- Mounts a round speakerphone in the front panel of a medical terminal, with its touch keys in reach.
- Datum: the phone's axis and the panel's rear face, forward positive, in mm.
- Panel: 1 thick, round hole 185.2. Four M3 screws from the front, at 97.5 radius, at 45, 135, 225 and 315 degrees.
- Phone: body 120 diameter and 29 deep; a front step of 113.2 diameter stands forward of the body's shoulder.
- Retaining strap: lies 36 behind the datum on two 2.9 tapping screws, 66.5 either side. Its foam pad presses the phone forward.
- Room: 42 behind the panel; 30 ahead, where the terminal slides past brackets 97 to either side.
- A finger presses with 10 N. Alcohol wiping.
- Production: 100 a year.

A dished ring, a cup and six fixing points in one piece would need a complex mould, which 100 a year can't repay. Printed PA12 makes it whole.

The cup has a 120.8 mm bore, 0.4 mm clear of the phone all round, with 2.5 mm walls. A lip of 114 mm bore meets the phone's shoulder 5 mm behind the panel. The strap's pad holds it there, so pressing a key can't rattle it.

From the lip, a dish rises to a rounded rim 184 mm across. The rim passes the panel's hole with 0.6 mm to spare and stands 14 mm forward, well inside the room given. A flange of 96 mm radius stops it behind the panel.

Four 12 mm ears have 4 mm holes for heat-set M3 inserts, since screws in bare nylon wear with reuse. Two 9 mm columns carry pilot holes for the strap's screws.

The model, in FreeCAD:

```python
"""Speaker cradle."""

import math
import FreeCAD as App
import Part
from FreeCAD import Vector

UP = Vector(0, 0, 1)
PILOT = {2.9: 2.3}  # pilot holes of tapping screws


def polar(r, *angles):
    return [(r * math.cos(math.radians(a)), r * math.sin(math.radians(a))) for a in angles]


RING_R, RING_H, DISH_R, DISH_Z, CRADLE_WALL, CRADLE_DEPTH, CRADLE_LIP_R, CRADLE_LIP_Z, EAR_D, EAR_H = 92, 14, 68, -1, 2.5, 36, 57, -5, 12, 7
PHONE_D = 120
EARS = polar(97.5, 45, 135, 225, 315)
STRAP_HOLES = (-66.5, 66.5)


def cylinders(spots, z, d, height):
    """Upright cylinders that stand on these spots at height z."""
    return [Part.makeCylinder(d / 2, height, Vector(x, y, z), UP) for x, y in spots]


def polyline(*points):
    """The edges of a polyline through these (x, z) points."""
    return Part.makePolygon([Vector(x, 0, z) for x, z in points]).Edges


w, cup = CRADLE_WALL, PHONE_D / 2 + 0.4
straps = [(x, 0) for x in STRAP_HOLES]

rim = polyline((CRADLE_LIP_R, DISH_Z - 2), (CRADLE_LIP_R, CRADLE_LIP_Z), (cup, CRADLE_LIP_Z), (cup, -CRADLE_DEPTH), (cup + w, -CRADLE_DEPTH), (cup + w, CRADLE_LIP_Z - 1),
               (DISH_R + w, CRADLE_LIP_Z - 1), (RING_R - w, RING_H - 4), (RING_R - w, -w), (RING_R + 4, -w), (RING_R + 4, 0), (RING_R, 0), (RING_R, RING_H - 4))
crest_end = Vector(RING_R - 6, 0, RING_H - 0.4)
crest = Part.Arc(Vector(RING_R, 0, RING_H - 4), Vector(RING_R - 2, 0, RING_H - 0.5), crest_end).toShape()
dish_end = Vector(DISH_R, 0, DISH_Z)
chord = dish_end - crest_end
bulge = Vector(chord.z, 0, -chord.x).normalize() * 1.2
dish = Part.Arc(crest_end, (crest_end + dish_end) * 0.5 + bulge, dish_end).toShape()
lip = polyline((DISH_R, DISH_Z), (DISH_R - 1, DISH_Z - 2), (CRADLE_LIP_R, DISH_Z - 2))

profile = Part.Face(Part.Wire(rim + [crest, dish] + lip))
cradle = profile.revolve(Vector(0, 0, 0), UP, 360)

ears = cylinders(EARS, -EAR_H, EAR_D, EAR_H)
posts = cylinders(straps, -CRADLE_DEPTH, 9, CRADLE_DEPTH + CRADLE_LIP_Z)
cradle = cradle.multiFuse(ears + posts).removeSplitter()

holes = cylinders(EARS, -EAR_H, 4, EAR_H)  # for heat-set inserts
holes += cylinders(straps, -CRADLE_DEPTH, PILOT[2.9], 11)
cradle = cradle.cut(holes).removeSplitter()

result = cradle
Part.show(result)
```
